The pull handle of a plug-in power supply spans its fan, so its right end falls in the middle of the face, away from any case wall. This part takes that end's load to the floor.

Position: x from the case's left side, y inward from the face, z up from the underside.

- Load: 75 N straight out of the face, at y = -2.8, z = 19.9.
- Handle's end: flat seat at x = 42.6, facing right, 6.3 long and 9.2 high, held by a 3 mm countersunk screw from the right, whose undercut head, 5.5 across and 0.7 high, must be flush.
- Face: 0.8 thick, with a slot x = 42.45 to 43.55, z = 15.25 to 24.55.
- Floor: top at z = 0.8, with seats for 3 mm rivets at x/y 47.6/8 and 47.6/26.
- Fan to the left, up to x = 41.7. Mains inlet to the right: behind the face its body, from x = 46.1, with its underside at z = 3.35; in front of the face its flange, 2.5 thick, from x = 44.
- One per unit, 200,000 units a year.

Between fan and inlet there are 4.4 mm, enough for a single upright sheet. I make the bracket as an L of 0.8 mm galvanised steel from a progressive die.

The upright runs from the face to y = 31, and its ear passes through the slot. The load stays in the plane of the sheet. Beside the countersink the 9 mm ear keeps at least 3.5 x 0.8 = 2.8 mm², so 75 N gives 27 MPa.

The foot turns right, under the inlet, where its top at z = 1.6 leaves room for the rivets' rolled ends. The pull acts 19.1 mm above the floor and tries to tip the bracket forward with 1430 N mm. The rear rivet, 23.6 mm behind the foot's front edge, holds that with about 61 N. A short foot would load it far more.

The upright stands 0.9 mm clear of the fan, and the ear 0.6 mm clear of the inlet's flange. That flange blocks the way to the ear's screw, so the screw goes in before the inlet.

The model, in CadQuery:

```python
"""Handle bracket."""

import cadquery as cq

T = 0.8  # sheet, and its inner bend radius
BEND = 2 * T
SCREW_HEAD = 5.5
SINK_DEPTH = 0.55
RIVET_HOLE = 3.1
FAN_X = 21.7
HANDLE_Z = 19.9
HANDLE_W = 2 * FAN_X
EAR = 6.2
EAR_H = 9
EAR_SCREW = 2.8
BRACKET_X, BRACKET_END, BRACKET_TOP, BRACKET_FOOT = HANDLE_W - T, 31, 27, 11
BRACKET_RIVETS = [(47.6, 8), (47.6, 26)]


def span(xs, ys, zs):
    """A box between limits."""
    return cq.Workplane("XY", origin=(xs[0], ys[0], zs[0])).box(
        xs[1] - xs[0], ys[1] - ys[0], zs[1] - zs[0], centered=False
    )


foot_end = BRACKET_X + T / 2 + BRACKET_FOOT
bracket = (
    cq.Workplane("XZ", origin=(0, BRACKET_END, 0))
    .moveTo(BRACKET_X, BRACKET_TOP)
    .lineTo(BRACKET_X, T + BEND)
    .tangentArcPoint((BRACKET_X + BEND, T), relative=False)
    .lineTo(foot_end, T)
    .lineTo(foot_end, 2 * T)
    .lineTo(HANDLE_W + T, 2 * T)
    .tangentArcPoint((HANDLE_W, 3 * T), relative=False)
    .lineTo(HANDLE_W, BRACKET_TOP)
    .close()
    .extrude(BRACKET_END - (BEND + T))
    .union(span((BRACKET_X, HANDLE_W), (T, BEND + T), (T + BEND, BRACKET_TOP)))
    .union(span((BRACKET_X, HANDLE_W), (-EAR, T), (HANDLE_Z - EAR_H / 2, HANDLE_Z + EAR_H / 2)))
)

# stamped countersink in the ear
bracket = (
    bracket.copyWorkplane(cq.Workplane("YZ", origin=(HANDLE_W, 0, 0)))
    .pushPoints([(-EAR_SCREW, HANDLE_Z)])
    .cskHole(SCREW_HEAD - 2 * SINK_DEPTH, SCREW_HEAD, 90)
)

# rivet holes in the foot
bracket = (
    bracket.copyWorkplane(cq.Workplane("XY", origin=(0, 0, 2 * T)))
    .pushPoints(BRACKET_RIVETS)
    .hole(RIVET_HOLE)
)

result = bracket
```
